A 500 g toy puppy walks on four small rollers that run free forward and lock backward, and the tyre gives each its grip on hard floors. It goes onto a plastic rim 9.6 mm in diameter and 8 mm wide, past a ratchet of 9 mm diameter at its side; the axle runs 9 mm above the floor, and the tyre reaches down through a window in the paw's sole that is 9.2 mm wide. A locked roller presses down with 2.45 N and pushes with up to 2 N, and the tyre must not creep on its rim. The puppy may lean a little to either side. Supply 400,000 a year, four per toy.

Grip on smooth floors calls for a soft material, and 400,000 a year for one that moulds quickly, so the tyre is injection-moulded TPE, with no curing step.

The axle height fixes the diameter at 18 mm. The width is 8 mm, as wide as the rim, which leaves 0.6 mm to the window on each side. The tread is crowned and falls 1.4 mm from the middle to the edges, so a leaning puppy still runs on the tread and not on a corner. The crown is also where the mould parts.

No glue is used. The bore is 9.3 mm and stretches 0.3 mm over the rim. That squeeze has to pass 2 N × 9 mm = 18 N mm when the roller locks, which is to be tested with the chosen grade. Chamfers of 0.4 mm at both ends of the bore help it over the ratchet and onto the rim, and make it fit either way round.

CAD program (FreeCAD, mm):

```python
"""Tyre."""

import FreeCAD as App
import Part
from FreeCAD import Vector

STRETCH = 0.3
ROLLER_D = 18
TYRE_WIDE = 8
HUB_D = 9.6

edge, inside, half = ROLLER_D / 2 - 1.4, (HUB_D - STRETCH) / 2, TYRE_WIDE / 2
tread = Part.Arc(Vector(edge, 0, -half), Vector(ROLLER_D / 2, 0, 0), Vector(edge, 0, half)).toShape()
sides = Part.makePolygon([
    Vector(edge, 0, half),
    Vector(inside + 0.4, 0, half),
    Vector(inside, 0, half - 0.4),
    Vector(inside, 0, 0.4 - half),
    Vector(inside + 0.4, 0, -half),
    Vector(edge, 0, -half),
])
profile = Part.Face(Part.Wire([tread] + sides.Edges))
tyre = profile.revolve(Vector(0, 0, 0), Vector(0, 0, 1), 360)

result = tyre
Part.show(result)
```
